At the top of a lift column, a block carries the lifting screw. It rests on two supports, one on the inner face of each upright. Design that support; six a year.

Take the upright's centre line and the block's underside as datum. The upright is 110 mm wide, with a groove 22 wide and 6 deep down its centre and M8 threads 30 to each side of it, at 40 and 90 below the block. The block has two M8 threads in its underside, 15 to each side of the centre line and 22 out from the upright's face, 28 mm deep. Its rear edge is 40 behind the centre line.

In a jam, up to 16.6 kN act on one support, up or down, in a line 55 mm in front of the centre line. The block must sit square to the upright, as it aligns the screw's bearings. There is free space for 150 mm below the block and 60 mm out from the face, but the lift passes 52 mm in front of the centre line. Further down, the way is open for bringing in screws from below, to 300 mm under the block. Dry indoor air.

The force acts 55 mm off centre, so this support has to resist 16.6 × 0.055 = 913 N m of twist.

A tongue 21.97 wide and 5 high, over the full 105 mm height, takes the twist in the upright's groove. The couple is about 913 / 0.07 = 13 kN on each half of the tongue, a mean pressure near 50 MPa. Four M8 screws take the load along the upright, 4.2 kN each. To hold it by friction they must be class 12.9, tightened to about 30 kN on clean, dry faces: 30 × 0.15 = 4.5 kN. Class 8.8, at 18 kN, would slip at 2.7 kN and let the support shift in a jam. At 30 kN a bare head, with 56 mm² of bearing face, presses on the S235 with 540 MPa. That is more than the 490 or so that it bears, and the screw would lose grip, so hardened washers go under the heads.

The body is S235 bright bar, 100 wide and 45 deep with the tongue, sawn and then milled beside it. The upper face is milled square to the tongue, since these two surfaces align the block. With 0.2 mm of play in the groove, the tongue would let the block lean by 0.2 / 105, or 0.11°: about 2 mm in each metre of screw. That is not square enough. So the tongue is 21.97 wide, milled to suit its own groove with 0.02 to 0.04 of play. The lean is then at most 0.04 / 105, or 0.02°: 0.4 mm in each metre.

Two 9 mm holes run up through the whole height for long M8 screws into the block. An upward load tips the block about its rear edge and levers 16.6 × 95 × 55 / (55² + 25²) = 24 kN onto the front one, so they need class 12.9 and hardened washers too. The piece is blackened, which hardly changes the fit of the tongue.

CAD program (build123d, mm):

```python
"""Head cleat. The lift hangs from these: the tongue takes the moment in the upright's groove, four screws the weight.

x runs up the upright's centre line and z out from its face; x = 0 is 40 below the block's underside.
"""

from build123d import *

RIGHT = (1, 0, 0)
UP = (0, 0, 1)
BOTH = (-1, 1)
CLEARANCE = {5: 5.5, 6: 6.6, 8: 9}
GROOVE_W = 22
GROOVE_DEPTH = 6
PITCH, ROW = 50, 30  # M8 holes along a face, and to each side of its middle
CLEAT_L = 100
CLEAT_H = 40
CLEAT_TAP_H, CLEAT_TAP = 22, 15
HEAD_TOP = 2240
HEAD_T = 80
HEAD_CLEAT_Z = 2120
HEAD_CLEAT_T = 105
TONGUE = (GROOVE_W - 0.03, GROOVE_DEPTH - 1)  # milled to suit its own groove, with 0.02 to 0.04 of play
HEAD_UNDER = HEAD_TOP - HEAD_T


def at(origin, z_dir=UP, x_dir=None):
    return Plane(origin=origin, x_dir=x_dir, z_dir=z_dir).location


def four(size, z=0, x=0, y=0):
    return [(x + a * size[0] / 2, y + b * size[1] / 2, z) for a in BOTH for b in BOTH]


HEAD_CLEAT_HOLES = four((PITCH, 2 * ROW), CLEAT_H, -PITCH / 2)


def mouths(points, way):
    return Locations(*[at(p, way) for p in points])


def drilled(points, d, way=UP, depth=None):
    with mouths(points, way):
        Hole(d / 2, depth)


def slab(x, y, z, mode=Mode.ADD):
    with Locations((sum(x) / 2, sum(y) / 2, sum(z) / 2)):
        Box(abs(x[1] - x[0]), abs(y[1] - y[0]), abs(z[1] - z[0]), mode=mode)


def span(size):
    return -size / 2, size / 2


height = (HEAD_UNDER - HEAD_CLEAT_Z - HEAD_CLEAT_T, HEAD_UNDER - HEAD_CLEAT_Z)
with BuildPart() as p:
    slab(height, span(CLEAT_L), (0, CLEAT_H))
    slab(height, span(TONGUE[0]), (-TONGUE[1], 0))
    drilled(HEAD_CLEAT_HOLES, CLEARANCE[8])
    drilled([(0, s * CLEAT_TAP, CLEAT_TAP_H) for s in BOTH], CLEARANCE[8], RIGHT)

result = p.part
```
